- Holds a 400 W servo motor in a robot's arm and lets its belt be tensioned. Datum: the motor's shaft; y points along the belt.
- Motor: 60 mm square flange against the plate's back, pilot 50 mm across and 3 mm high, four 4.5 mm holes on a 70 mm circle. Its M4 screws come from the motor's side and reach 5 mm past the flange.
- Arm: a flat recess of 62 × 100 mm with 14 mm corners, M4 threads at x ±15, y ±38, and a window of 62 × 66 mm for the motor.
- The shaft must shift 1.5 mm either way along y.
- The pulley begins 14.5 mm from the flange face.
- Loads: 1.7 N m, and up to 200 N of belt pull.
- Sealed, dry room. 500 a year.

The motor hangs through the window, and the plate bridges it. Its screws come from behind, so the plate must carry their threads: 5 mm of mild steel gives an M4 seven turns and uses the screws' whole reach.

The outline is 60 × 94 mm with 13 mm corners. That leaves 3 mm at each end of the recess, twice the shift needed. Four slots, 4.5 mm wide with 3 mm of travel, give the 1.5 mm either way. Hardened washers bridge them, so the heads don't sink in and let the belt go slack. Four M4 at 4 kN hold about 4 × 4 × 0.15 = 2.4 kN by friction, against 200 N of pull.

The 50.4 mm bore takes the motor's pilot and leaves 4.8 mm of steel at each side.

It is a flat piece: laser cut, tapped in a jig, tumbled and zinc plated.

CAD program (CadQuery, mm):

```python
"""J3 motor plate."""

import cadquery as cq

CLEARANCE = {4: 4.5}
PILOT, PCD, SCREW = 50, 70, 4  # of the servo
J3_PLATE, J3_PLATE_SCREWS = (60, 94, 5), (30, 76)
CORNER = 13
TAKE_UP = 3  # travel in the slots, to tension the belt

result = (
    cq.Workplane("XY")
    .box(*J3_PLATE, centered=(True, True, False))
    .edges("|Z")
    .fillet(CORNER)
)

# slots
slots = (
    cq.Workplane("XY")
    .rarray(*J3_PLATE_SCREWS, 2, 2)
    .slot2D(TAKE_UP + CLEARANCE[4], CLEARANCE[4], 90)
    .extrude(J3_PLATE[2])
)
result = result.cut(slots)

# pilot
pilot = cq.Workplane("XY").circle((PILOT + 0.4) / 2).extrude(J3_PLATE[2])
result = result.cut(pilot)

# motor screws
motor_screws = (
    cq.Workplane("XY")
    .polarArray(PCD / 2, 45, 360, 4)
    .circle(SCREW / 2)
    .extrude(J3_PLATE[2])
)
result = result.cut(motor_screws)
```
